A robot's gripper frame is built of bars that users can rearrange. This one ties two parallel bars together near their ends. Lengths are measured from one end of the new bar.

- It crosses the two bars at right angles, at 20 and 407 mm. Each is 40 mm wide and has an 8 mm slot with an M8 nut in it.
- One M8 screw holds each crossing, and the frame must not rack. Under its head lies a steel washer, 30 mm across and 4.76 mm thick, which bridges the slot.
- Two uprights are fixed to its side at about 137 and 361 mm. Users will want to shift them without drilling.
- It carries only the uprights and knocks in handling; no suction cup hangs from it.
- Weight counts against the robot's payload.
- We need 150 a year.

Uprights that shift without drilling call for a slot along the whole bar. Standard 40 x 40 mm slotted profile in 6063-T6 has one on every side and is light. At this volume it is simply bought in lengths and sawn, here to 430 mm.

A single screw would hold each crossing square by friction alone. A groove 40.3 mm wide and 1.5 mm deep is therefore milled across the underside at each crossing. The other bar lies in it, but as drawn the frame can still rack. The bars' corners are bevelled by 2 mm, so only the bevels enter the groove. At its mouth the other bar is 39 mm wide and has 0.65 mm of play on either side, enough for a turn of about 2 degrees.

The grooves must be 3 mm deep. The bar's flat sides then lie in them, with 0.15 mm of play on either side. The 55 mm screws would reach 1.5 mm further and meet the bottom of the other bar's slot, so each also needs a plain M8 washer, 1.6 mm thick, under its head.

Two 9 mm holes, drilled in a jig through the middle of the grooves, take the M8 screws. The first groove, centred 20 mm from the end, runs out there and has only its inner shoulder; once the grooves are deeper, that and the screw stop a turn either way. The second leaves a rim of almost 3 mm.

The part in CadQuery (millimetres):

```python
"""Foot bar. It stands on the end that lengths are measured from, with its underside toward -X."""

import cadquery as cq

CLEARANCE = {3: 3.4, 4: 4.5, 5: 5.5, 6: 6.6, 8: 9, 10: 11, 12: 13.5, 16: 17.5, 20: 22}

PROFILE, PROFILE_CORE = 40, 6.8  # slotted aluminium profile, slot 8
SLOT = [(4.1, 0), (4.1, 4.3), (10, 4.3), (10, 6.3), (4.3, 12.2)]  # half a slot: across, deep
LONG_BAR_Y = (-60, 327)
FOOT_BAR_FROM = -80
FOOT_BAR_LENGTH = 430
HOUSING, HOUSING_WIDTH = 1.5, PROFILE + 0.3  # where two bars cross, one is let into the other; the depth must become 3 to stop a turn

half = PROFILE / 2
FOOT_BAR_HOLES = [(0, y - FOOT_BAR_FROM) for y in LONG_BAR_Y]

slot = (
    cq.Workplane("XY")
    .polyline([(half - deep, -wide) for wide, deep in SLOT] + [(half - deep, wide) for wide, deep in SLOT[::-1]])
    .close()
    .extrude(FOOT_BAR_LENGTH)
)

part = (
    cq.Workplane("XY")
    .rect(PROFILE, PROFILE)
    .extrude(FOOT_BAR_LENGTH)
    .edges("|Z")
    .chamfer(2)
)
for turn in (0, 90, 180, 270):
    part = part.cut(slot.rotate((0, 0, 0), (0, 0, 1), turn))

core = cq.Workplane("XY").circle(PROFILE_CORE / 2).extrude(FOOT_BAR_LENGTH)

underside = cq.Workplane("YZ", origin=(-half, 0, 0))
housings = underside.pushPoints(FOOT_BAR_HOLES).rect(PROFILE, HOUSING_WIDTH).extrude(HOUSING)
holes = underside.pushPoints(FOOT_BAR_HOLES).circle(CLEARANCE[8] / 2).extrude(PROFILE)

result = part.cut(core).cut(housings).cut(holes)
```
